A robot's lift needs a signal just before it reaches its lower buffers. A slotted optical switch rides down with the carriage; this fixed part must interrupt its light.

- Datum: top face of the base plate, with the lift at its lowest.
- The switch's slot is 3 mm wide and 5.5 mm deep, and opens sideways and downward. It spans heights 36 to 42.
- The beam crosses at height 39, 2.5 mm in from the slot's mouth. It must be broken 2 mm before the lowest point.
- Fixing: two M3 threads in the plate, on a line parallel to the slot and 10 mm to one side of it. They lie 2 and 9 mm from the beam, towards the mouth.
- No load but its own weight; it must not rust or shed. 400 a year.

The beam at height 39 has to break 2 mm early, so the upright ends at 41 mm.

One strip of 1.5 mm stainless 304 does the job, laser-cut and bent once into an L. In the 3 mm slot it has 0.75 mm of air on each side. The strip is 14 mm wide: its edge passes the beam by 1.5 mm and stays 1.5 mm clear of the slot's closed end, while the other side covers both screws.

The foot runs 15 mm to the side and has two 3.4 mm holes, 7 mm apart. Their play lets the upright be centred in the slot before tightening. The bend has an inside radius of 1.5 mm, equal to the sheet. Stainless needs no coating that could flake near wafers.

The part in build123d (millimetres):

```python
"""Lift vane."""

from build123d import *

CLEAR = {2: 2.4, 2.5: 2.9, 3: 3.4, 4: 4.5, 5: 5.5, 6: 6.6, 8: 9}
BASE_T = 12
VANE_T = 1.5
VANE_W = 14
VANE_FOOT = 15
VANE_TOP = 53
VANE_SCREWS = [(-3.5, -10), (-10.5, -10)]
DOWN = (0, 0, -1)


def drill(points, z, d, depth, way=DOWN):
    add([Solid.make_cylinder(d / 2, depth, Plane(origin=(x, y, z), z_dir=way)) for x, y in points], mode=Mode.SUBTRACT)


half = VANE_T / 2
with BuildPart() as vane:
    with BuildSketch(Plane.YZ) as side:
        Polygon((-VANE_FOOT, 0), (half, 0), (half, VANE_TOP - BASE_T), (-half, VANE_TOP - BASE_T), (-half, VANE_T), (-VANE_FOOT, VANE_T), align=None)
        fillet(side.vertices().sort_by_distance((half, 0, 0))[0], 2 * VANE_T)
        fillet(side.vertices().sort_by_distance((-half, VANE_T, 0))[0], VANE_T)
    extrude(amount=-VANE_W)
    drill(VANE_SCREWS, VANE_T, CLEAR[3], VANE_T)

result = vane.part
```
